- Closed, blunt nose for a toy robot's blaster. Nothing is fired.
- Datum: barrel axis at the middle of the grip; muzzle end toward negative z, y toward the grip.
- Barrel: ABS, made in two halves, 17.6 diameter down to z −20, then tapering to 17.1 at its end, z −32. A screw at y 0, z −16 joins them; its hole, 5.5 across, opens on the +x side, and it is driven before the muzzle goes on.
- The grip leaves the barrel on the +y side, between z −4 and 4. A sight rib runs down the −y side to z −18.
- Keep above z −65, where the robot's foot passes.
- It is the far end of the arm, so it hits the floor first: robot 450 g, fall 850 mm. Children will pull on it, and it must not come off. No sharp end.
- 100,000 a year.

I mould it in ABS, which bonds with solvent to an ABS barrel. The joint has to survive pulling and knocks, so I give it length. The nose is a socket over the last 8 mm of the barrel, or 4.6 mm at the front, where the mouth is scalloped, and a strap about 1.4 mm thick runs on up the rear side to z −4.5, just short of the grip. The sight rib keeps the front, so the strap covers only the back.

The bore follows the barrel's taper with about 0.1 mm of gap all round; along the strap its draft opens the gap to 0.26 mm at the top. It slides on easily and centres itself at the end. Plain solvent would dry in such a gap without bridging it, so the joint takes a bodied cement, ABS dissolved in solvent, on the socket and the whole strap.

Three rings break up the outside. Their grooves are 0.55 mm deep, so the mould parts lengthwise through them and a slide forms the bore. The cavity runs down toward the tip and leaves about 1.6 mm there, 2.4 mm through the nub, which avoids a thick lump that would sink. The end is rounded, with a small blunt nub, and a round lug stands on each side of the mouth.

The model, in FreeCAD:

```python
"""Muzzle. A ringed bullet nose with a nub, a scalloped mouth and a lug on each side; a strap runs up behind the barrel."""

import math
import FreeCAD as App
import Part
from FreeCAD import Vector

WALL = 1.5
DRAFT = 1.0  # degrees, on skins
RIB_DRAFT = 0.6  # degrees, on ribs, bosses and bores
FIT = 0.1  # between mouldings that stand
FAR = 45.0  # takes a cut or a rib through any wall
GRIP_HALF = 4.0
BARREL_R = 8.8
BARREL_END = -32.0
MUZZLE_R, MUZZLE_TOP, MUZZLE_TIP, MUZZLE_RINGS = 10.5, -24.0, -50.0, (-31.2, -35.4, -39.6)
MUZZLE_LUG, MUZZLE_LUG_D, MUZZLE_LUG_X = (0, -24.6), 8.0, 12.4
MUZZLE_SCALLOP, MUZZLE_STRAP_Y, MUZZLE_NUB_D = [(-12, -28.4), (-6.5, -26.6, 8), (-2.8, -22), (-12, -22)], 1.0, 3.6


def spot(axis, u, v, w):
    """The point at (u, v) across that axis and w along it."""
    return Vector(*{"X": (w, u, v), "Y": (u, w, v), "Z": (u, v, w)}[axis])


def lean(length, degrees=RIB_DRAFT):
    return abs(length) * math.tan(math.radians(degrees))


def loop(corners, place):
    """The closed wire of an outline; place puts (u, v) in space."""
    points, bends, edges = [place(*c[:2]) for c in corners], [], []
    for a, b, c, corner in zip(points[-1:] + points[:-1], points, points[1:] + points[:1], corners):
        if len(corner) < 3:
            bends.append((b,))
            continue
        p, q, r = (a - b).normalize(), (c - b).normalize(), corner[2]
        half = p.getAngle(q) / 2
        middle = (p + q).normalize()
        bends.append((b + p * (r / math.tan(half)), b + middle * (r / math.sin(half) - r), b + q * (r / math.tan(half))))
    for bend, following in zip(bends, bends[1:] + bends[:1]):
        if len(bend) == 3:
            edges.append(Part.Arc(*bend).toShape())
        edges.append(Part.LineSegment(bend[-1], following[0]).toShape())
    return Part.Wire(edges)


def turned(axis, at, profile):
    """A profile (r, w) or (r, w, radius) revolved about the axis through at."""
    section = Part.Face(loop(profile, lambda r, w: spot(axis, at[0] + 0.8 * r, at[1] + 0.6 * r, w)))
    solid = section.revolve(spot(axis, *at, 0), spot(axis, 0, 0, 1), 360)
    if solid.Volume < 0:
        solid.reverse()
    return solid


def stud(axis, at, d, tip, root):
    """A round-headed rivet that stands along the mould's pull."""
    return turned(axis, at, [(0, tip), (d / 2, tip, 0.45 * d), (d / 2 + lean(root - tip, DRAFT), root), (0, root)])


def muzzle_bore():
    r, floor = BARREL_R + FIT, MUZZLE_TIP + WALL
    return turned("Z", (0, 0), [(0, floor), (1.6, floor), (r - 0.9, floor + 6.5, 9), (r - 0.28, BARREL_END - 1), (r, MUZZLE_TOP + 4), (r + lean(40), 20), (0, 20)])


r, profile = MUZZLE_R, [(0, MUZZLE_TOP + 0.8), (1, MUZZLE_TOP + 0.8), (MUZZLE_R, MUZZLE_TOP)]
for z in MUZZLE_RINGS:
    profile += [(r, z + 0.9, 1), (r - 0.55, z), (r - (z == MUZZLE_RINGS[-1]) * 0.3, z - 0.9, 1)]

nose = turned("Z", (0, 0), [*profile, (r - 1.8, MUZZLE_TIP + 6.3, 6), (2.4, MUZZLE_TIP, 2), (0, MUZZLE_TIP)])
lugs = [stud("X", MUZZLE_LUG, MUZZLE_LUG_D, hand * MUZZLE_LUG_X, hand * 3) for hand in (-1, 1)]
nub = turned("Z", (0, 0), [(0, MUZZLE_TIP - 0.9), (MUZZLE_NUB_D / 2, MUZZLE_TIP - 0.9, 1), (MUZZLE_NUB_D / 2, MUZZLE_TIP + 1), (0, MUZZLE_TIP + 1)])

strap_bottom, strap_top = MUZZLE_TOP - 1, -GRIP_HALF - 0.5
strap = Part.makeCylinder(r - 0.1, strap_top - strap_bottom, Vector(0, 0, strap_bottom))
strap = strap.common(Part.makeBox(2 * FAR, FAR, 2 * FAR, Vector(-FAR, MUZZLE_STRAP_Y, -FAR)))

scallop = Part.Face(loop(MUZZLE_SCALLOP, lambda u, v: spot("X", u, v, -FAR))).extrude(Vector(2 * FAR, 0, 0))

muzzle = nose
for feature in (*lugs, nub, strap):
    muzzle = muzzle.fuse(feature)
muzzle = muzzle.cut(muzzle_bore()).cut(scallop).removeSplitter()

result = muzzle
Part.show(result)
```
